A spur wheel drives the middle one of three nested shafts in a robot wrist. Positions are from the rear end of its shaft, positive to the rear.

- Shaft: hollow, Ø109.98 outside, with eight M4 threads (8 mm deep) on Ø103 and two Ø4 dowels there that stand out 5 mm.
- A bearing ring of Ø96 lies flush in the shaft's end and must be kept in.
- A loose spacer, Ø110.2 to Ø115, ends at −2 mm and must be pressed forward.
- Pinion: 18 teeth, module 1.5, 75 mm from the shaft's axis.
- Neighbouring gears end at −4 mm and begin at +12 mm. Their pinions, Ø30 at 75 mm radius, end at −3.5 mm and begin at +11.5 mm.
- Another drive's Ø22 shaft passes at 75 mm radius.
- The innermost shaft, Ø85, passes through.
- Peak torque 180 N m; backlash 0.03 mm.
- 300 a year, running in grease.

The centre distance fixes the teeth: 2 × 75 / 1.5 − 18 = 82. The tip circle is at most Ø126, which passes the neighbouring shaft with 1 mm to spare.

The wheel is 12 mm wide, from −2 to +10 mm, so it clears the gear on each side by 2 mm, and that gear's pinion by 1.5 mm. Peak tooth force is 180 / 0.0615 = 2.9 kN. The blank is 42CrMo4, hobbed, then induction hardened and ground.

A recess of Ø110, 2 mm deep, centres it on the shaft. The rim round that recess presses the spacer. The Ø91 bore leaves a lip of 2.5 mm over the bearing ring and still passes the inner shaft.

Screw heads are sunk 4.5 mm to clear the next gear. At about 6 kN each, friction carries 8 × 6 × 0.15 × 51.5 = 370 N m. The dowel holes are reamed 0.03 mm over size, so the wheel slips on.

The part in CadQuery (millimetres):

```python
"""Middle gear. z points to the rear; the shaft's rear end, from which the brief counts, lies at z = 166."""

import math
import cadquery as cq


def polar(r, angle):
    return (r * math.cos(math.radians(angle)), r * math.sin(math.radians(angle)))


def bolt_circle(d, count, start=0):
    return [polar(d / 2, start + 360 * k / count) for k in range(count)]


CLEAR = 4.5  # M4, ISO 273 medium
CBORE = 8
EDGE = 0.4  # lead-in on turned corners
WRIST_MODULE = 1.5
WRIST_WHEEL = 82
MIDDLE_RACE = 55
WRIST_BACKLASH = 0.03
MIDDLE_END = 166
GEAR_AT, GEAR_FACE = 164, 12
GEAR_END = GEAR_AT + GEAR_FACE
BORE = 45.5


def flank(module, teeth, radius, backlash):
    """Half the angle of an involute tooth of 20 degrees at a radius."""
    pitch = module * teeth / 2
    pressure = math.radians(20)
    at_radius = math.acos(min(pitch * math.cos(pressure) / radius, 1))
    half = (math.pi * module - backlash) / (4 * pitch)
    return math.degrees(half + math.tan(pressure) - pressure - math.tan(at_radius) + at_radius)


WHEEL_TIP = WRIST_MODULE * (WRIST_WHEEL / 2 + 1)
MIDDLE_GEAR_PROFILE = [
    (MIDDLE_RACE, GEAR_AT + EDGE),
    (MIDDLE_RACE + EDGE, GEAR_AT),
    (WHEEL_TIP - EDGE, GEAR_AT),
    (WHEEL_TIP, GEAR_AT + EDGE),
    (WHEEL_TIP, GEAR_END - EDGE),
    (WHEEL_TIP - EDGE, GEAR_END),
    (BORE + EDGE, GEAR_END),
    (BORE, GEAR_END - EDGE),
    (BORE, MIDDLE_END + EDGE),
    (BORE + EDGE, MIDDLE_END),
    (MIDDLE_RACE, MIDDLE_END),
]
MIDDLE_BOLTS = bolt_circle(103, 8)
MIDDLE_DOWELS = bolt_circle(103, 2, 22.5)
GEAR_DOWEL = (4, 10)
DOWEL_SLIP = 0.03  # a dowel of the wrist is pressed into one piece, and its seat in the other is reamed so much over


def gear(module, teeth, backlash, root=1.25, tip=1.05):
    """The outline of a spur gear with a tooth on x."""
    pitch = module * teeth / 2
    low, high = pitch - root * module, pitch + tip * module
    side = [(r, flank(module, teeth, r, backlash)) for r in (low, 0.6 * low + 0.4 * high, high)]
    outline = cq.Workplane("XY", origin=(0, 0, GEAR_AT - 1))
    for k in range(teeth):
        a = 360 * k / teeth
        rise = [polar(r, a - half) for r, half in side]
        fall = [polar(r, a + half) for r, half in side[::-1]]
        outline = outline.lineTo(*rise[0]) if k else outline.moveTo(*rise[0])
        outline = outline.threePointArc(rise[1], rise[2]).lineTo(*fall[0]).threePointArc(fall[1], fall[2])
    return outline.close()


blank = cq.Workplane("XZ").polyline(MIDDLE_GEAR_PROFILE).close().revolve(360, (0, 0, 0), (0, 1, 0))
teeth = gear(WRIST_MODULE, WRIST_WHEEL, WRIST_BACKLASH).extrude(GEAR_FACE + 2)

part = (
    blank.intersect(teeth)
    .copyWorkplane(cq.Workplane("XY", origin=(0, 0, GEAR_END)))
    .pushPoints(MIDDLE_BOLTS)
    .cboreHole(CLEAR, CBORE, 4.5)
)

# reamed dowel seats, with the drill's end beyond the full diameter
seat_r = (GEAR_DOWEL[0] + DOWEL_SLIP) / 2
seat_depth = GEAR_DOWEL[1] / 2 + 0.5
core = seat_r - 0.1
drilled_depth = seat_depth + 1.5
seat = (
    cq.Workplane("XZ")
    .polyline([
        (0, -0.2),
        (seat_r, -0.2),
        (seat_r, seat_depth),
        (core, seat_depth),
        (core, drilled_depth),
        (0, drilled_depth + core * math.tan(math.radians(20))),
    ])
    .close()
    .revolve(360, (0, 0, 0), (0, 1, 0))
)
for x, y in MIDDLE_DOWELS:
    part = part.cut(seat.translate((x, y, MIDDLE_END)))

result = part
```
